Design the sheet from which a motor's 260 mm long rotor core is stacked. It carries the magnets' steady flux, 7 mWb a pole, and places the magnets.

The core is shrunk onto a tube of 52.08 mm. One straight key, 6 wide, stands 1.5 above the tube along 250 mm of the core. Outside sit five rings of eight magnets: inner radius 53, each 37 degrees wide, on a 45 degree pitch. Each ring must be turned 3 degrees on from the last, with the same sheet throughout.

The motor reverses often, so inertia counts. Speed is 3,000 rpm. With 3,000 motors a year we want few sheets and one tool.

Steady flux causes hardly any eddy loss, so the sheet can be 2 mm S355 and a core takes 130 of them. At 390,000 a year a progressive die is the natural tool.

The outside is 106 mm. Eight ribs, 1 high and 7.2 wide, stand in the 7.4 mm gaps between magnets and place them with about 0.1 on each side.

The skew comes from five keyways at -141, -93, 0, 93 and 141 degrees. Less whole pole pitches, these are -6, -3, 0, 3 and 6 degrees. Each ring's sheets use their own keyway on the common key.

Eight 14 mm holes lie on a 78 circle under the poles' middles, where the flux parts to either side. They take out 2.5 kg at 39 mm radius, or 38 kg cm². Between poles the full 27 mm depth remains, at 3.5 mWb / (0.027 × 0.26) = 0.5 T. The narrowest bridge, from a hole to the corner of a keyway 6 degrees off its line, is 4.2 mm.

CAD program (CadQuery, mm):

```python
"""Rotor lamination. A hole under each pole's middle, where the flux parts; between the poles the iron has its full depth, and a rib that places the magnets."""

import cadquery as cq

CORE_D = 106
CORE_BORE = 52
ROTOR_SHEET_T = 2  # the rotor's flux is steady, so its sheets are thicker than the stator's
CORE_HOLE_D, CORE_HOLE_PCD = 14, 78
POLES = 8
POLE_RIB_H, POLE_RIB_W = 1, 7.2  # each magnet lies between two ribs
CORE_KEY, CORE_KEYWAY_DEPTH, CORE_KEY_PLAY = (6, 4, 250), 2.5, 0.1  # DIN 6885-3
RING_TURNS = (-141, -93, 0, 93, 141)  # a sheet has a keyway for each ring; less whole poles, these are steps of 3 degrees

keyway_top = CORE_BORE / 2 - CORE_KEYWAY_DEPTH + CORE_KEY[1] + 2 * CORE_KEY_PLAY

rib = (
    cq.Workplane("XY")
    .rect(2 * POLE_RIB_H, POLE_RIB_W)
    .extrude(ROTOR_SHEET_T)
    .edges("|Z")
    .fillet(0.5)
)
ribs = (
    cq.Workplane("XY")
    .polarArray(CORE_D / 2, 180 / POLES, 360, POLES)
    .eachpoint(lambda loc: rib.val().moved(loc))
)
keyway = (
    cq.Workplane("XY")
    .center(keyway_top / 2, 0)
    .rect(keyway_top, CORE_KEY[0] + CORE_KEY_PLAY)
    .extrude(ROTOR_SHEET_T)
    .edges("|Z")
    .fillet(0.4)
)
bore = cq.Workplane("XY").circle(CORE_BORE / 2).extrude(ROTOR_SHEET_T)
holes = (
    cq.Workplane("XY")
    .polarArray(CORE_HOLE_PCD / 2, 0, 360, POLES)
    .circle(CORE_HOLE_D / 2)
    .extrude(ROTOR_SHEET_T)
)

lamination = cq.Workplane("XY").circle(CORE_D / 2).extrude(ROTOR_SHEET_T).union(ribs).cut(bore)
for turn in RING_TURNS:
    lamination = lamination.cut(keyway.rotate((0, 0, 0), (0, 0, 1), -turn))
lamination = lamination.cut(holes)

result = lamination
```
